This cover closes the outer side of a walking robot's right thigh over the knee drive, and cools it. Two a year; the robot falls now and then.

Zero is the drive's axis at the thigh's middle plane; coordinates are out, back and up. The thigh plate's face lies 34 mm out, with M3 threads at (back, up) = (−55, 76), (55, 76) and (−30, −103). The drive is 174 mm across, ends 83 mm out, and has M3 bosses at 85 mm out, (±42, ±52). In its middle an encoder reaches 93 mm out, and the encoder's read head, 20 mm below the axis, 93.6 mm. A power plug reaches 95 mm out, between −41 and −25 back. The ankle drives' leads cross over it, up to 103 mm out. Stay below 92 mm up.

The cover carries a 50 × 50 × 10 mm fan with M3 inserts on a 40 mm square. As the knee folds, an ankle drive 50.5 mm out sweeps up behind the thigh, within 151 mm of the knee's axis (12 back, 158 down). Fully folded, it comes no higher than 53 mm down.

Two covers a year never pay for a mould, and a fallen robot needs a new one quickly. So the cover is printed in nylon powder, as a rounded shell 2 mm thick.

At the drive it is 188 mm wide, which leaves 5 mm on either side of the housing; over its top 2 mm are left. Its crown lies 108 mm out. Seven screws hold it, three in the plate and four in the drive's bosses. Each sits in a well with a 3 mm floor, so that short screws do and the heads are sunk.

The fan hangs under the crown on four small bosses, 105 mm out. It is set 6 mm back from the drive's axis; in the middle it would all but touch the plug. Its inner face lies 95 mm out, 1.4 mm from the encoder's read head. A printed boss can be 0.3 mm out of place and a fan as much too thick, which still leaves 0.8 mm. A seat 104 mm out would let the fan screws' heads sink 1 mm into the crown, but would leave only 0.4 mm at the read head, and the two might touch. So the heads lie on the crown. Fourteen slots, 5 mm wide, lie over and around it, and two larger ones near the top add a second opening for air.

Toward the knee the rim is cut back to 52 mm out, which lets the ankle drive pass with 1.5 mm to spare.

The part in build123d (millimetres):

```python
"""Right outer cover, drawn as the left one and then mirrored.

The origin lies at the hip, 267 mm above the knee drive's axis. On the finished part -x points out, y back and z up.
"""

import functools
from dataclasses import dataclass, replace
from build123d import *

def both(half):
    return -half, half


CLEAR = {3: 3.4, 4: 4.5, 5: 5.5, 6: 6.6, 8: 9}
COUNTERBORE = {3: 6.5, 4: 8, 5: 9.5, 6: 11}
SUN_TEETH, WHEEL_TEETH, PLANETS = 30, 24, 3  # a 3K compound planetary train
FIXED_TEETH = SUN_TEETH + 2 * WHEEL_TEETH
FLOAT = 0.5  # end play between parts that turn past each other
ROLLER_SECTION = 8
ROLLER_SHOULDER = 2.5
WEB_T = 3
SHIELD_T = 3
FLANGE_SPIGOT = 2
CARRIER_T = 4
CARRIER_RIM = 7
POST_SPREAD = 10
HUB_SEAT_L = 11
WINDING_H = 4
ENCODER_H = 5
OUTPUT_ENCODER_H = 4
BOARD_T = 1.6
BOARD_GAP = 2
SOCKET = (15.5, 18, 8.3)


@dataclass(frozen=True)
class Gearing:
    """One size of reducer, with its output bearing and flange."""

    name: str
    module: float
    pinion_teeth: int
    pinion_w: float
    wheel_w: float
    shank_d: float
    roller_bore: float
    ring_d: float
    nose_d: float
    face: float
    link_screw: int
    link_circle: tuple
    flange_screw: int
    flange_circle: tuple
    nose_circle: tuple
    dowel_circle: tuple
    flange_dowels: tuple
    link_dowels: tuple
    retainer_t: float = 3
    hollow: tuple = ()  # a pocket in the flange's back: its diameter, and the height of its floor

    output_teeth = property(lambda g: SUN_TEETH + WHEEL_TEETH + g.pinion_teeth)
    carrier_ratio = property(lambda g: 1 / (1 - FIXED_TEETH * g.pinion_teeth / (WHEEL_TEETH * g.output_teeth)))
    planet_ratio = property(lambda g: -g.carrier_ratio * FIXED_TEETH / WHEEL_TEETH)
    ratio = property(lambda g: g.carrier_ratio * (1 + FIXED_TEETH / SUN_TEETH))  # 19.2 to 1 with pinions of 18 teeth, 40 to 1 with 21
    sun_d = property(lambda g: g.module * (SUN_TEETH + 2))
    orbit = property(lambda g: g.module * (SUN_TEETH + WHEEL_TEETH) / 2)
    carrier_r = property(lambda g: g.orbit + CARRIER_RIM)
    roller_od = property(lambda g: g.roller_bore + 2 * ROLLER_SECTION)
    retainer_bore = property(lambda g: g.roller_od - 2 * ROLLER_SHOULDER)
    web_bore = property(lambda g: g.ring_d - 20)
    carrier_front = property(lambda g: -FLANGE_SPIGOT - FLOAT)
    planet_front = property(lambda g: g.carrier_front - CARRIER_T - FLOAT)
    planet_step = property(lambda g: g.planet_front - g.pinion_w)
    planet_back = property(lambda g: g.planet_step - g.wheel_w)
    web_front = property(lambda g: g.planet_back - FLOAT)
    web_back = property(lambda g: g.web_front - WEB_T)
    sun_back = property(lambda g: g.web_front - FLOAT)
    hub_back = property(lambda g: g.sun_back - HUB_SEAT_L)
    pin_circle = property(lambda g: (2 * g.orbit, PLANETS, 0))
    post_screws = property(lambda g: (2 * g.orbit, PLANETS, 180 / PLANETS + POST_SPREAD))
    post_dowels = property(lambda g: (2 * g.orbit, PLANETS, 180 / PLANETS - POST_SPREAD))


@dataclass(frozen=True)
class Drive:
    """A frameless motor behind one of the reducers. Torques are at the output, in N m; speed in degrees a second."""

    name: str
    gear: Gearing
    stator_d: float
    stack: float
    gap_d: float
    rotor_bore: float
    slots: int
    outer_d: float
    back_screw: int
    back_circle: tuple
    rated: float
    peak: float
    speed: float
    can_end: float = 0  # where the end shield's rim ends, if it goes on as a can round the board
    wall: float = 4  # round the stator, between the ribs
    guide_x: float = 0  # how far outside their pads the motor's leads pass the end shield

    stack_front = property(lambda d: d.gear.web_back - 1 - WINDING_H)
    stack_back = property(lambda d: d.stack_front - d.stack)
    back = property(lambda d: d.stack_back - WINDING_H - 1.5)
    shield_back = property(lambda d: d.back - SHIELD_T)
    board = property(lambda d: d.shield_back - BOARD_GAP)
    shaft_end = property(lambda d: d.shield_back - ENCODER_H)
    tube_end = property(lambda d: d.shaft_end - 1 - OUTPUT_ENCODER_H)
    board_top = property(lambda d: d.board - BOARD_T)
    socket = property(lambda d: d.board_top - SOCKET[2] / 2)


SMALL = Gearing("Small", module=1, pinion_teeth=18, pinion_w=9, wheel_w=7, shank_d=15, roller_bore=90, ring_d=97, nose_d=124, face=6, link_screw=5, link_circle=(60, 6, 30),
                flange_screw=4, flange_circle=(82, 6, 0), nose_circle=(115, 8, 22.5), dowel_circle=(89, 2, 90), flange_dowels=(82, 2, 30), link_dowels=(50, 2, 0))
LARGE = Gearing("Large", module=1.25, pinion_teeth=18, pinion_w=11, wheel_w=9, shank_d=18, roller_bore=110, ring_d=117, nose_d=144, face=7, link_screw=6, link_circle=(76, 8, 22.5),
                flange_screw=4, flange_circle=(102, 8, 0), nose_circle=(134, 16, 0), dowel_circle=(109, 3, 90), flange_dowels=(102, 2, 22.5), link_dowels=(76, 2, 0), retainer_t=6, hollow=(64, 3))
STOUT = replace(SMALL, nose_d=130, face=12, nose_circle=(116, 16, 0), retainer_t=5, hollow=(70, 4))  # its one bearing carries the whole moment of a leg or the torso
RIBBED_BACK = -80
MAIN = Drive("Main", LARGE, stator_d=151, stack=19, gap_d=118, rotor_bore=104, slots=36, outer_d=174, back_screw=4, back_circle=(163, 8, 22.5),
             rated=115, peak=320, speed=570, wall=3.5, guide_x=19)  # hip pitch, knee
THIGH = 425
SADDLE_BOTTOM = -77
YAW_FRONT = SADDLE_BOTTOM - STOUT.face
HEAD_TOP = YAW_FRONT + RIBBED_BACK
HEAD_T = 6
THIGH_TOP = HEAD_TOP - HEAD_T
PLATE_OUT = 34
KNEE_DRIVE_Z, KNEE_DRIVE_X = -267, 20
COVER_SCREWS = [(-55, -191), (55, -191), (-30, -370)]
CROWN_SCREWS, COVER_SEAM = [(y, z) for y in both(42) for z in both(52)], (-346, 1, 0.6)  # about the knee drive; height, width and depth
COVER_WALL, COVER_FOOT, COVER_STEP, COVER_RIM = 2, 3, 23, 52
OUTER_COVER = [(-56, 56, 93, 26), (-72, 72, 104, 28), (-86, 86, 107, 28), (-92, 92, 108, 28), (-94, 94, 108, 28), (-91, 91, 108, 28), (-83, 84, 105, 27),
               (-72, 75, 99, 24), (-61, 63, 91, 21), (-51, 54, 82, 18), (-41, 46, 73, 15), (-31, 38, 64, 12), (-16, 26, 55, 10)]
VENTS = [(way * (3 + length / 2), KNEE_DRIVE_Z + 13 * row, length, 5) for way in (1, -1) for row, length in zip(range(-3, 4), (32, 42, 47, 48, 47, 42, 32))]
TOP_VENTS = [(y, -185, 30, 11) for y in both(26)]
FAN_SEAT = 105  # keeps the fan 1.4 off the encoder's read head
THIGH_FAN_AT = (6, KNEE_DRIVE_Z)
FAN_HOLES = [(u, v) for u in both(20) for v in both(20)]


def around(centre, points):
    return [(centre[0] + u, centre[1] + v) for u, v in points]


def flank(x, way):
    """The face at x that looks to +x or -x. Points on it are (y, z)."""
    return lambda y, z: Plane((x, y, z), (0, 1, 0), (way, 0, 0)).location


def drill(face, points, diameter, depth):
    with Locations(*[face(*p) for p in points]):
        Cylinder(diameter / 2, depth, align=(Align.CENTER, Align.CENTER, Align.MAX), mode=Mode.SUBTRACT)


def boss(face, points, diameter, height):
    with Locations(*[face(*p) for p in points]):
        Cylinder(diameter / 2, height, align=(Align.CENTER, Align.CENTER, Align.MIN))


def counterbore(face, points, size, sink, depth):
    drill(face, points, COUNTERBORE[size], sink)
    drill(face, points, CLEAR[size], depth)


def slab(outline, plane, start, end, mode=Mode.ADD):
    """A flat outline, extruded between two heights over a plane."""
    extrude(plane.offset(start) * outline, end - start, dir=plane.z_dir, mode=mode)


def across(outline, x0, x1, mode=Mode.ADD):
    """An outline in (y, z), extruded from side to side."""
    slab(outline, Plane.YZ, x0, x1, mode)


def block(xs, ys, zs, corner=0, mode=Mode.ADD):
    slab(patch(xs, ys, corner), Plane.XY, *sorted(zs), mode)


def patch(us, vs, corner=0):
    size = abs(us[1] - us[0]), abs(vs[1] - vs[0])
    with BuildSketch() as outline, Locations((sum(us) / 2, sum(vs) / 2)):
        RectangleRounded(*size, corner) if corner else Rectangle(*size)
    return outline.sketch


def slots(rows):
    """Each row is a slot's centre, length and width."""
    with BuildSketch() as outline:
        for u, v, length, width in rows:
            with Locations((u, v)):
                SlotOverall(length, width)
    return outline.sketch


CROWN_SEAT = KNEE_DRIVE_X - MAIN.board  # the bosses on the knee drive's end shield


def cover_body(rows, wall=0):
    """A thigh cover's skin on the +x side; with a wall, the room under it."""
    with BuildPart() as body:
        for k, (front, back, crown, corner) in enumerate(rows):
            with BuildSketch(Plane.XY.offset(THIGH_TOP - 1 - k * COVER_STEP)):
                add(patch((-30, crown - wall), (front + wall, back - wall), corner - wall))
        loft()
        if wall:
            block(both(200), both(200), (THIGH_TOP - 1 - wall, THIGH_TOP - 1 - (len(rows) - 1) * COVER_STEP + wall), mode=Mode.INTERSECT)
    return body.part


def cover_shell(rows, crown_screws=()):
    with BuildPart() as room:
        add(cover_body(rows, COVER_WALL))
        drill(flank(0, -1), COVER_SCREWS, 10, 120)  # screw wells
        if crown_screws:
            drill(flank(CROWN_SEAT, -1), crown_screws, 10, 120)
    with BuildPart() as shell:
        add(cover_body(rows))
        add(room.part, mode=Mode.SUBTRACT)
        split(bisect_by=Plane.YZ.offset(PLATE_OUT))
        counterbore(flank(120, 1), COVER_SCREWS, 3, 120 - PLATE_OUT - COVER_FOOT, 120)
        if crown_screws:
            counterbore(flank(120, 1), crown_screws, 3, 120 - CROWN_SEAT - COVER_FOOT, 120 - CROWN_SEAT)
    return shell.part


@functools.cache
def make_left_outer_cover():
    fan_screws, (seam_z, seam_w, seam_depth) = around(THIGH_FAN_AT, FAN_HOLES), COVER_SEAM
    with BuildPart() as seam:
        block((0, 120), both(120), (seam_z, seam_z - seam_w))
        add(cover_body(OUTER_COVER, seam_depth), mode=Mode.SUBTRACT)
    with BuildPart() as cover:
        add(cover_shell(OUTER_COVER, around((0, KNEE_DRIVE_Z), CROWN_SCREWS)))
        add(seam.part, mode=Mode.SUBTRACT)
        boss(flank(FAN_SEAT, 1), fan_screws, 6.8, 2)  # ends within the skin
        drill(flank(FAN_SEAT + 6, 1), fan_screws, CLEAR[3], 6)  # the heads lie on the crown
        across(slots(VENTS), FAN_SEAT - 10, FAN_SEAT + 10, Mode.SUBTRACT)
        across(slots(TOP_VENTS), CROWN_SEAT - 5, FAN_SEAT + 10, Mode.SUBTRACT)
        with BuildSketch(Plane.YZ):  # the upper ankle drive and its lead swing under the rim
            Polygon((-60, -THIGH + 4), (-60, -THIGH - 40), (120, -THIGH - 40), (120, -312), (40, -312), (10, -THIGH + 4), align=None)
        extrude(amount=COVER_RIM, mode=Mode.SUBTRACT)
    return cover.part


part = make_left_outer_cover()
about = Plane.YZ

with BuildPart() as mirrored:
    mirror(part, about=about)

result = mirrored.part
```
